Inside a lifting column, this fixed plate holds a lead screw, a drive shaft and the motor that turns both through a belt below. Positions are from the column's axis, y to the rear; heights are from the column's foot.

- Two bearings, 35 x 15.9 mm, at (±23, 31), lower faces at 44.1 mm. The left one bears 4.5 kN downward. The pulleys' 27 mm hubs come up to both from below.
- The motor hangs its 26 mm hub through at (0, -27.1). It stands on a 6 mm slide, underside at 48 mm, clamped by M5 screws at (±36, -4).
- The slide must shift 1.5 mm each way along y to tension the belt, set from the rear.
- Four M6 posts, 40 mm high, at (±51, 17) and (±26, -51).
- Moving posts, 12 mm across, pass at (±52, 0) and (-48, -40). A tube with a 119 mm square bore passes round everything.
- The frame that carries the moving posts rises past the plate too. Its window has these corners, rounded to 7 mm: (-36, -59.5), (46, -59.5), (55, -51), (55, -14), (44.5, -6), (44.5, 7.5), (59.5, 7.5), (59.5, 27), (42, 56), (-42, 56), (-59.5, 27), (-59.5, 7.5), (-44.5, 7.5), (-44.5, -11), (-36, -34).
- The motor's cables hang past the plate at (46, -22), 10 mm thick, and at (46, -46), 6 mm thick.
- 150 a year.

The two bearing centres must stay true to each other, so I bore both seats in one set-up in a 20 mm aluminium plate. Each seat keeps a 4.1 mm floor with a 29 mm hole. At 4.5 kN that floor shears at 4500 / (π x 35 x 4.1) = 10 MPa.

Forward of y = 6 the plate is milled down to 8 mm, which is the slide's level. The hub's slot is 29 mm wide and 3 mm longer than that, for the belt's take-up.

The tensioning screw comes in from the rear edge, between the bearings. Their seats are 11 mm apart, so a 5.5 mm hole leaves 2.7 mm on each side; only its last 14 mm is threaded M5. The outline steps in to x = ±43 where the moving posts pass, 3 mm clear of them and 1.5 mm clear of their frame.

CAD program (build123d, mm):

```python
"""Drive plate. z = 0 is its underside, 40 mm above the column's foot."""

from collections import namedtuple
from build123d import *

BEARING_PLAY = 0.02
DECK_Z = 100
COLUMN_FOOT_T = 12
Section = namedtuple("Section", "w bottom top")
STOP_PIN_H = 4
CARRIER_FRAME_T = 12
OUTER = Section(163, DECK_Z + COLUMN_FOOT_T, 775)
MIDDLE = Section(146, OUTER.bottom + STOP_PIN_H + CARRIER_FRAME_T, 790)
INNER = Section(129, MIDDLE.bottom + 2, 835)
SCREW_BEARING_D, SCREW_BEARING_W = 35, 15.9
BELT_REACH = 58.1
BELT_TAKE_UP = 1.5
DRIVE_T = 20
MOTOR_FLOOR = 8
SLIDE_T = 6
SCREW_X, SCREW_Y, BAR_Y = 23, 31, 6  # the plate's full thickness ends at the last, behind the motor
LOWER_AT, RAISE_AT, MOTOR_AT = (-SCREW_X, SCREW_Y), (SCREW_X, SCREW_Y), (0, SCREW_Y - BELT_REACH)
PITCH = {2: 0.4, 3: 0.5, 4: 0.7, 5: 0.8, 6: 1, 8: 1.25, 12: 1.75, 16: 2}
Holes = namedtuple("Holes", "spots d depth kind sink pitch", defaults=("drill", 0, 0))  # each runs down its spot's z


def spots_at(points, z, facing=Rot()):
    return [Pos(x, y, z) * facing for x, y in points]


def clear(m):
    return {2: 2.4, 3: 3.4, 4: 4.5, 5: 5.5, 6: 6.6, 8: 9}[m]


def drill(*groups):
    """Cuts holes in the part being built. A thread's core hole runs three pitches past it."""
    for holes in groups:
        mouth = [(holes.sink + 1, 0.5), (holes.d, (holes.d - holes.sink) / 2)] if holes.sink else [(holes.d, 0.5)]
        pitch = (holes.pitch or PITCH[holes.d]) if holes.kind == "tap" else 0
        core = [(holes.d - pitch, -holes.depth), (holes.d - pitch, -holes.depth - 3 * pitch)] if pitch else []
        profile = [(0, 0.5), *mouth, (holes.d, -holes.depth), *core, (0, -holes.depth - 3 * pitch)]
        with Locations(*holes.spots):
            add(Solid.revolve(outline(corners(profile), Plane.XZ.rotated((0, 0, 40))), 360, Axis.Z), mode=Mode.SUBTRACT)


def corners(profile):
    """A turned profile of (diameter, z) or (diameter, z, chamfer) as points (r, z)."""
    points, out = [Vector(p[0] / 2, p[1]) for p in profile], []
    for k, (p, given) in enumerate(zip(points, profile)):
        neighbours = (points[k - 1], points[(k + 1) % len(points)])
        out += [p + (q - p).normalized() * given[2] for q in neighbours] if len(given) > 2 else [p]
    return [(round(p.X, 4), round(p.Y, 4)) for p in out]


def outline(points, plane=Plane.XY):
    face = Face(Wire.make_polygon(points))
    return plane * (face if face.normal_at().Z > 0 else -face)


DRIVE_LEGS = [(51, 17), (-51, 17), (-26, -51), (26, -51)]


def rounded(points, r=7):
    with BuildSketch() as shape:
        Polygon(*points, align=None)
        fillet(shape.vertices(), r)
    return shape.sketch


def bearing_seat(at, d, w, z):
    return Holes(spots_at([at], z), d + BEARING_PLAY, w, sink=d + 1)


def both_sides(right):
    """An outline from its right half, front to rear."""
    return right + [(-x, y) for x, y in right[::-1]]


def take_up_slot(at, w):
    with BuildSketch() as slot:
        with Locations(at):
            SlotCenterToCenter(2 * BELT_TAKE_UP, w, rotation=90)
    return slot.sketch


DRIVE_REAR = 54
SLIDE_SCREWS = [(-36, -4), (36, -4)]
HUB_ROOM = 29
SHOULDER_BORE = SCREW_BEARING_D - 6
JACK_THREAD = 14
DRIVE_OUTLINE = both_sides([(33, -58), (33, -34), (43, -10), (43, 9), (58, 9), (58, 26), (40, DRIVE_REAR)])
JACK = Pos(0, DRIVE_REAR, MOTOR_FLOOR + SLIDE_T / 2) * Rot(-90, 0, 0)  # a set screw between the bearings pushes the motor's slide, and so tensions the belt
JACK_WAY = DRIVE_REAR - BAR_Y - JACK_THREAD
DRIVE_HOLES = [Holes([Pos(x, y, DRIVE_T if y > BAR_Y else MOTOR_FLOOR) for x, y in DRIVE_LEGS], 6, DRIVE_T + 0.2, "tap"), Holes(spots_at(SLIDE_SCREWS, MOTOR_FLOOR), 5, MOTOR_FLOOR + 0.2, "tap"),
               Holes([JACK], clear(5), JACK_WAY), Holes([JACK * Pos(0, 0, -JACK_WAY)], 5, JACK_THREAD + 0.2, "tap")]

with BuildPart() as plate:
    extrude(rounded(DRIVE_OUTLINE), DRIVE_T)
    with Locations((0, BAR_Y, MOTOR_FLOOR)):
        Box(INNER.w, INNER.w, DRIVE_T, align=(Align.CENTER, Align.MAX, Align.MIN), mode=Mode.SUBTRACT)
    extrude(take_up_slot(MOTOR_AT, HUB_ROOM), MOTOR_FLOOR, mode=Mode.SUBTRACT)
    for at in (LOWER_AT, RAISE_AT):
        drill(bearing_seat(at, SCREW_BEARING_D, SCREW_BEARING_W, DRIVE_T), Holes(spots_at([at], DRIVE_T), SHOULDER_BORE, DRIVE_T + 0.5))
    drill(*DRIVE_HOLES)

result = plate.part
```
